This is the load-bearing middle of a prosthetic thumb, between two hinges. Datum: first hinge, x along the thumb, z toward its pad, y across.
- First hinge: 2.5 mm pin, fixed here. It turns in a fin from y −4.3 to 2.2, with a bearing on to 3.95. Travel 60°.
- The fin has a ledge at z −0.8, out to x 8, as the open stop.
- Second hinge at x 25.5: 2 mm pin, fixed here. The tip's lug spans y −2.8 to 2.2, its bearing to 3.95. Its heel needs a stop at x 25.5, z −5.6 to −3.6.
- A 1.5 mm coupler crosses at y 2.45 to 3.95, from x 4.2, z −3.5 to x 26.5, z 5.4.
- A rod's ball, 3.6 wide, screws on at x 5.3, z 7.3, y 2.3 to 5.9 (M2) and pulls up to 170 N.
- A cover slides on from the tip end, with 0.1 mm of play a side, and is glued.
- 20 N on the pad, 45 mm out.
- 50 a year.

Both ends are forks with cheeks about 1.8 mm thick, joined by a solid middle with a slanted passage for the coupler.

Open, the thumb mustn't lean on the rod. The core therefore sits on the fin's ledge over about 29 mm². A 20 N push becomes some 150 N there, only 5 MPa. At the other end the keel is left 2 mm thick as the stop for the tip's heel.

The rod's ear has 3 mm radius and is 6 mm wide, which gives a long M2 insert its full depth. The core is printed in PLA on its side, so the ear lies along the layers and the rod's pull doesn't peel them apart.

The body is 12.5 mm wide at the first fork and tapers to 11 at the second, so the cover slides on from the tip. The taper doesn't grip it: glue in the 0.1 mm gap holds it. Each pin's two seats are reamed in line.

The part in CadQuery (millimetres):

```python
"""Thumb middle core."""

import math
import cadquery as cq

PIN_TIGHT = 1.985
ROOT_TIGHT = 2.49
PLAY = 0.25
LEAD_IN = 0.3
ROUGH = 0.2
INSERT_D = 3
THUMB_JOINT = (25.5, 0)
THUMB_CRANK, THUMB_BASE_CRANK, THUMB_TIP_CRANK = (9, 54), (5.5, -40), (5.5, 80)  # radius, angle
THUMB_FIN = (-4.3, 2.2)
THUMB_LUG = (-2.8, 2.2)
THUMB_CHEEK = 4.2
CORE_END = 3.3
CORE_ROOT, CORE_SIDES, CORE_TAPER = (-6.5, 6), (-5, 6), (8, 18)  # y of the middle core at its first fork and its second, and x between them; wider at the first
CORE_TOP, CORE_BILGE, CORE_KEEL, CORE_CHAMFER, THUMB_PASSAGE = 4, -3.6, -5.6, 2.3, (THUMB_LUG[1] - ROUGH, THUMB_CHEEK)  # the coupler runs in the passage
FIN_LEDGE = (8, -0.8)
LUG_ROOM = 8.4
EAR_Y, EAR_RADIUS = (-3.7, 2.3), 3  # the ear carries the rod's ball


def polar(centre, radius, angle):
    return (centre[0] + radius * math.cos(math.radians(angle)), centre[1] + radius * math.sin(math.radians(angle)))


THUMB_EAR, THUMB_BASE_PIN, THUMB_TIP_PIN = polar((0, 0), *THUMB_CRANK), polar((0, 0), *THUMB_BASE_CRANK), polar(THUMB_JOINT, *THUMB_TIP_CRANK)
COUPLER_SLOPE = math.degrees(math.atan2(THUMB_TIP_PIN[1] - THUMB_BASE_PIN[1], THUMB_TIP_PIN[0] - THUMB_BASE_PIN[0]))


def block(x, y, z):
    return cq.Workplane("XY", origin=(x[0], y[0], z[0])).box(x[1] - x[0], y[1] - y[0], z[1] - z[0], centered=False)


def cross_rod(point, y, d):
    return cq.Workplane("XZ", origin=(0, y[1], 0)).moveTo(*point).circle(d / 2).extrude(y[1] - y[0])


def cross_bore(point, y, d):
    """A hole from face to face, with a lead-in at each open mouth."""
    r = d / 2
    return (
        cq.Workplane("XY", origin=(point[0], 0, point[1]))
        .polyline([(0, y[0]), (r + LEAD_IN, y[0]), (r, y[0] + LEAD_IN), (r, y[1] - LEAD_IN), (r + LEAD_IN, y[1]), (0, y[1])])
        .close()
        .revolve(360, (0, 0, 0), (0, 1, 0))
    )


def prism(points, y):
    """A side view, drawn in x and z, from y[0] to y[1]."""
    return cq.Workplane("XZ", origin=(0, y[1], 0)).polyline(points).close().extrude(y[1] - y[0])


def both(width):
    return (-width / 2, width / 2)


def strap(start, end, width):
    """The corners of a bar between two points."""
    angle = math.degrees(math.atan2(end[1] - start[1], end[0] - start[0]))
    return [polar(start, width / 2, angle - 90), polar(end, width / 2, angle - 90),
            polar(end, width / 2, angle + 90), polar(start, width / 2, angle + 90)]


def core_body():
    """The thumb's middle core from end to end."""
    rows = zip((-5, *CORE_TAPER, 30), (CORE_ROOT, CORE_ROOT, CORE_SIDES, CORE_SIDES))
    sections = [
        cq.Wire.makePolygon(
            [cq.Vector(x, y, z) for y, z in (
                (y0, CORE_TOP), (y0, CORE_BILGE), (y0 + CORE_CHAMFER, CORE_KEEL),
                (y1 - CORE_CHAMFER, CORE_KEEL), (y1, CORE_BILGE), (y1, CORE_TOP))],
            close=True,
        )
        for x, (y0, y1) in rows
    ]
    return cq.Workplane(obj=cq.Solid.makeLoft(sections, True))


def lug_rooms():
    """Room in the thumb's middle for the fin and for the tip's lug, short of the two stops, and the slanted passage of its coupler."""
    fin, lug = ((y[0] - PLAY - ROUGH, THUMB_CHEEK) for y in (THUMB_FIN, THUMB_LUG))
    coupler = strap(polar(THUMB_BASE_PIN, -6, COUPLER_SLOPE), polar(THUMB_TIP_PIN, 3, COUPLER_SLOPE), 5.4)
    return (
        cross_rod((0, 0), fin, 2 * LUG_ROOM)
        .cut(block(both(20), both(20), (FIN_LEDGE[1], 10)))
        .union(cross_rod((0, 0), fin, 2 * CORE_END + 0.6))
        .union(cross_rod(THUMB_JOINT, lug, 2 * LUG_ROOM))
        .cut(block((15, 40), both(20), (-10, CORE_BILGE)))
        .union(prism(coupler, THUMB_PASSAGE))
    )


end = THUMB_JOINT[0]
core = (
    prism([(0, CORE_END), (0, -CORE_END), (3, CORE_BILGE), (CORE_TAPER[0], CORE_KEEL), (end, CORE_KEEL), (end, CORE_END), (end - 4, CORE_TOP), (3, CORE_TOP)], both(20))
    .union(cross_rod((0, 0), both(20), 2 * CORE_END))
    .union(cross_rod(THUMB_JOINT, both(20), 2 * CORE_END))
    .intersect(core_body())
)
ear = prism(
    [(0.4, 2), (6.8, 2), (6.8, CORE_TOP), polar(THUMB_EAR, EAR_RADIUS - 0.1, -20), polar(THUMB_EAR, EAR_RADIUS - 0.1, 150)], EAR_Y
).union(cross_rod(THUMB_EAR, EAR_Y, 2 * EAR_RADIUS))
core = core.union(ear).cut(lug_rooms())
for x, z in (((0, 9.5), (CORE_KEEL, CORE_KEEL + 1.4)), ((14, end), (CORE_TOP - 0.8, CORE_TOP))):  # blunt ends of the passage
    core = core.cut(block(x, THUMB_PASSAGE, z))
core = core.cut(block((-5, 1.6), (THUMB_FIN[0] - PLAY - ROUGH, THUMB_CHEEK), (0, CORE_TOP)))  # and of the bridge over the fin
core = (
    core.cut(cross_bore((0, 0), CORE_ROOT, ROOT_TIGHT))
    .cut(cross_bore(THUMB_JOINT, CORE_SIDES, PIN_TIGHT))
    .cut(cross_rod(THUMB_EAR, EAR_Y, INSERT_D))
)

result = core
```
